- Presses the packing round a valve's sliding stem and is tightened by hand as the packing wears.
- Datum: underside of its flange with new packing, on the stem axis, z up.
- Packing box: 30 mm bore inside its coating, mouth at z = −8; top of the packing at z = −16.
- Stem: 18 mm, slides without turning.
- Two M8 studs at x = ±40, reaching z = 24, with 16 mm washers and ordinary nuts.
- Yoke legs stand 23.5 mm to either side of the axis in Y; the gland goes in between them from the side.
- Force: up to 3 kN in all from the two nuts.
- Needs 8 mm of take-up.
- Damp, hosed-down rooms; 4,000 made yearly.

Two studs 80 mm apart, with legs close on both sides, call for a long, narrow flange. A diamond outline 101 mm long and 40 mm wide passes between the legs with about 3 mm a side once both are coated.

It is sand cast flat in ductile iron, then milled at spigot, bore and washer seats, and epoxy coated all over. The flange is 12 mm thick. With 1.5 kN at each ear, bending across the 19 mm bore reaches about 100 MPa even if the spigot's help is ignored.

The spigot is 16 mm long, so it touches the packing with the flange 8 mm above the box, and that gap is the take-up. It is 29.2 mm across, which leaves 0.3 mm of play in the box once coated. The stud holes are 9 mm to allow for the coat, and the washer seats are cut 1.5 mm deep to give flat faces on a cast surface.

The part in FreeCAD (millimetres):

```python
"""Gland."""

from math import asin, cos, radians, sin, tan

import FreeCAD as App
import Part
from FreeCAD import Vector

EAR_R = 10.5
EAR_X = 40
BOX_TOP = 103
BOX_D, BOX_FLOOR, PACKING_T, PACKINGS = 30.5, 75, 5, 4  # 30 inside its epoxy
GLAND_R, GLAND_T, GLAND_GAP, GLAND_BORE, GLAND_HOLE = 20, 12, 8, 19, 9
SPIGOT_D, SPIGOT_L = BOX_D - 1.3, BOX_TOP + GLAND_GAP - BOX_FLOOR - PACKINGS * PACKING_T  # 0.3 of play once both are coated
GLAND_SPOT_D = 17
GLAND_SEAT = 10.5


def diamond(radius, ear_r, z):
    """The outline of a gland flange: a round middle and two ears."""
    angle = asin((radius - ear_r) / EAR_X)
    x, y = radius * sin(angle), radius * cos(angle)
    ear_x, ear_y = EAR_X + ear_r * sin(angle), ear_r * cos(angle)

    def arc(a, b, c):
        return Part.Arc(Vector(*a, z), Vector(*b, z), Vector(*c, z)).toShape()

    def line(a, b):
        return Part.LineSegment(Vector(*a, z), Vector(*b, z)).toShape()

    return Part.Wire([
        arc((-x, y), (0, radius), (x, y)),
        line((x, y), (ear_x, ear_y)),
        arc((ear_x, ear_y), (EAR_X + ear_r, 0), (ear_x, -ear_y)),
        line((ear_x, -ear_y), (x, -y)),
        arc((x, -y), (0, -radius), (-x, -y)),
        line((-x, -y), (-ear_x, -ear_y)),
        arc((-ear_x, -ear_y), (-EAR_X - ear_r, 0), (-ear_x, ear_y)),
        line((-ear_x, ear_y), (-x, y)),
    ])


def gland_flange():
    inset = GLAND_T * tan(radians(2))
    bottom = diamond(GLAND_R, EAR_R, 0)
    top = diamond(GLAND_R - inset, EAR_R - inset, GLAND_T)
    flange = Part.makeLoft([bottom, top], True, True)
    top_face = max(flange.Faces, key=lambda face: face.CenterOfMass.z)
    return flange.makeFillet(1.5, top_face.Edges)


spigot = Part.makeCylinder(SPIGOT_D / 2, SPIGOT_L, Vector(0, 0, -SPIGOT_L))

gland = gland_flange().fuse(spigot)
gland = gland.cut(Part.makeCylinder(GLAND_BORE / 2, SPIGOT_L + GLAND_T + 2, Vector(0, 0, -SPIGOT_L - 1)))
for x in (-EAR_X, EAR_X):
    gland = gland.cut(Part.makeCylinder(GLAND_HOLE / 2, GLAND_T + 2, Vector(x, 0, -1)))
    gland = gland.cut(Part.makeCylinder(GLAND_SPOT_D / 2, GLAND_T, Vector(x, 0, GLAND_SEAT)))

result = gland
Part.show(result)
```
